This plate is the inboard wall of a walking robot's side gearbox. Legs move on one face, gears on the other. Datum: midpoint between the crank shafts, x forward, z up, mm.

- Crank bushes, 12 outside, flanges on the leg face: (±50, 0).
- Stepper on the leg face: 12 pilot at (0, 20.7), two M3 screws 21 apart in x.
- Reducer on the gear face, same axis: 28 across, two M3 screws 38 apart in x. Its reaction is 2.7 N m.
- Four spacing rods, 8 across, with spigots 7 across and 3 long that end flush with the leg face: (±75.5, 38.5), (±100.5, -18.5).
- M5 sensor barrel at (0, 1.2); 3.9 timing pins at (±36.2, -13.8).
- A 6 thick floor lies under z = -31, with M3 screws at x = ±110 and locating slots 24.2 x 6.4 at x = ±60.
- Dry use; 100 a year.

Everything lies in one plane, so I cut the plate from 6 mm acetal sheet by laser and ream the bush seats and the motor pilot in one jig, which fixes the gear centres.

The bush seats are 11.97 mm for a press fit, with a lead-in on the leg face. Each rod gets a 7.9 mm seat, 3 mm deep, and a 7.2 mm hole through the remaining 3 mm. The rod's shoulder presses in, and its spigot comes out flush.

The reducer covers the stepper's screws, so these are countersunk from the gear face. The reducer's own screws thread into the plate: 2.7 N m over 38 mm is 71 N each, or 71 / (3 x 6) = 4 MPa on the thread's side.

Two tabs, 24 mm wide and 5 mm deep, locate the plate in the floor without showing below it. M3 threads run 13.5 mm up into the bottom edge. The top edge rises round the upper rods and dips to z = 33.5 between them. Two 5 x 9 mm slots are cut at (±50, 31.5).

The part in CadQuery (millimetres):

```python
"""Inner plate, drawn flat: x is forward, y is up (the datum's z), the leg face is at z = 0 and the gear face at z = 6."""

import math
import cadquery as cq

CRANK_X = 50
UPPER_PIVOT = (25.5, 38.5)
LOWER_PIVOT = (50.5, -18.5)
LEAD_IN = 0.4
CLEAR = {2: 2.4, 2.2: 2.5, 2.9: 3.2, 3: 3.4, 4: 4.5, 5: 5.2}
TAP_DRILL = {2: 1.6, 2.5: 2.05, 3: 2.5, 4: 3.3, 5: 4.2}
SHEET = 6
TIE_HOLE = 7.2
TIE_WEB = 3
TIE_TIGHT = 7.9
PLATE_X, PLATE_BOTTOM = 117, -31
PLATE_FLANK, PLATE_PEAK, PLATE_DIP, PLATE_PEAK_R = (108, 11), (82, 55), 33.5, 15
SLOT_W, SLOT_H, SLOT_Z = 5, 9, 31.5
TAB_X, TAB_W, TAB_H = 60, 24, 5  # locate the inner plates in the floor
FLOOR_SCREW_X, FLOOR_TAP, FLOOR_DRILL = 110, 13.5, 16
CENTRE_ANGLE = 22.5  # of the line from a crank shaft to the centre shaft
CENTRE_Z = CRANK_X * math.tan(math.radians(CENTRE_ANGLE))
INDEX_R = 19.5
INDEX_AT = 225
INDEX_HOLE = 3.9
HALL_D = 5
BUSH_SEAT = 11.97
STEPPER_PILOT = 12
STEPPER_HOLES = 21
REDUCER_HOLES = 38


def polar(radius, angle, centre=(0, 0)):
    return centre[0] + radius * math.cos(math.radians(angle)), centre[1] + radius * math.sin(math.radians(angle))


def rims(part, face, diameter):
    return part.faces(face).edges("%CIRCLE").filter(lambda edge: abs(2 * edge.radius() - diameter) < 0.01)


def tapped(thread, tap_depth, drill_depth):
    """The room of a tapped blind hole up from y = 0, ending in a 118 degree point."""
    drill = TAP_DRILL[thread]
    return (
        cq.Workplane("XY")
        .polyline([
            (0, 0),
            (thread / 2, 0),
            (thread / 2, tap_depth),
            (drill / 2, tap_depth),
            (drill / 2, drill_depth),
            (0, drill_depth + drill / 2 / math.tan(math.radians(59))),
        ])
        .close()
        .revolve(360, (0, 0), (0, 1))
    )


def side_plate():
    (peak_x, peak_z), (flank_x, flank_z) = PLATE_PEAK, PLATE_FLANK
    outline = (
        cq.Sketch()
        .segment((-PLATE_X, PLATE_BOTTOM), (PLATE_X, PLATE_BOTTOM))
        .arc((PLATE_X, PLATE_BOTTOM), PLATE_FLANK, PLATE_PEAK)
        .arc(PLATE_PEAK, (0, PLATE_DIP), (-peak_x, peak_z))
        .arc((-peak_x, peak_z), (-flank_x, flank_z), (-PLATE_X, PLATE_BOTTOM))
        .assemble()
        .vertices(">Y")
        .fillet(PLATE_PEAK_R)
        .reset()
    )
    plate = cq.Workplane("XY").placeSketch(outline).extrude(SHEET)
    for x in (-FLOOR_SCREW_X, FLOOR_SCREW_X):
        plate = plate.cut(tapped(3, FLOOR_TAP, FLOOR_DRILL).translate((x, PLATE_BOTTOM, SHEET / 2)))
    return plate


TIE_HOLES = [(end * (CRANK_X + x), z) for end in (-1, 1) for x, z in (UPPER_PIVOT, LOWER_PIVOT)]
CRANK_HOLES = [(-CRANK_X, 0), (CRANK_X, 0)]
STEPPER_SCREWS = [(side * STEPPER_HOLES / 2, CENTRE_Z) for side in (-1, 1)]
REDUCER_SCREWS = [(side * REDUCER_HOLES / 2, CENTRE_Z) for side in (-1, 1)]
HALL_AT = polar(INDEX_R, -90, (0, CENTRE_Z))
TIMING_HOLES = [polar(INDEX_R, INDEX_AT + turn, shaft) for shaft, turn in zip(CRANK_HOLES, (90, 0))]  # pins here hold the cranks parked while the gears are meshed
SUNK = {2: 4.5, 3: 6.8, 4: 9}  # countersinks for ISO 10642

tabs = (
    cq.Workplane("XY", origin=(0, PLATE_BOTTOM - TAB_H / 2, SHEET / 2))
    .pushPoints([(-TAB_X, 0), (TAB_X, 0)])
    .box(TAB_W, TAB_H, SHEET)
)

plate = (
    side_plate()
    .union(tabs)
    .faces(">Z")
    .workplane(origin=(0, 0, 0))
    .pushPoints([(-CRANK_X, SLOT_Z), (CRANK_X, SLOT_Z)])
    .rect(SLOT_W, SLOT_H)
    .cutThruAll()
    .pushPoints(CRANK_HOLES)
    .hole(BUSH_SEAT)
    .pushPoints([(0, CENTRE_Z)])
    .hole(STEPPER_PILOT)
    .pushPoints(STEPPER_SCREWS)
    .cskHole(CLEAR[3], SUNK[3], 90)
    .pushPoints(REDUCER_SCREWS)
    .hole(3)
    .pushPoints(TIE_HOLES)
    .cboreHole(TIE_HOLE, TIE_TIGHT, SHEET - TIE_WEB)
    .pushPoints(TIMING_HOLES)
    .hole(INDEX_HOLE)
    .pushPoints([HALL_AT])
    .hole(CLEAR[HALL_D])
)
plate = rims(plate, "<Z", BUSH_SEAT).chamfer(LEAD_IN)
plate = rims(plate, ">Z", TIE_TIGHT).chamfer(LEAD_IN)

result = plate
```
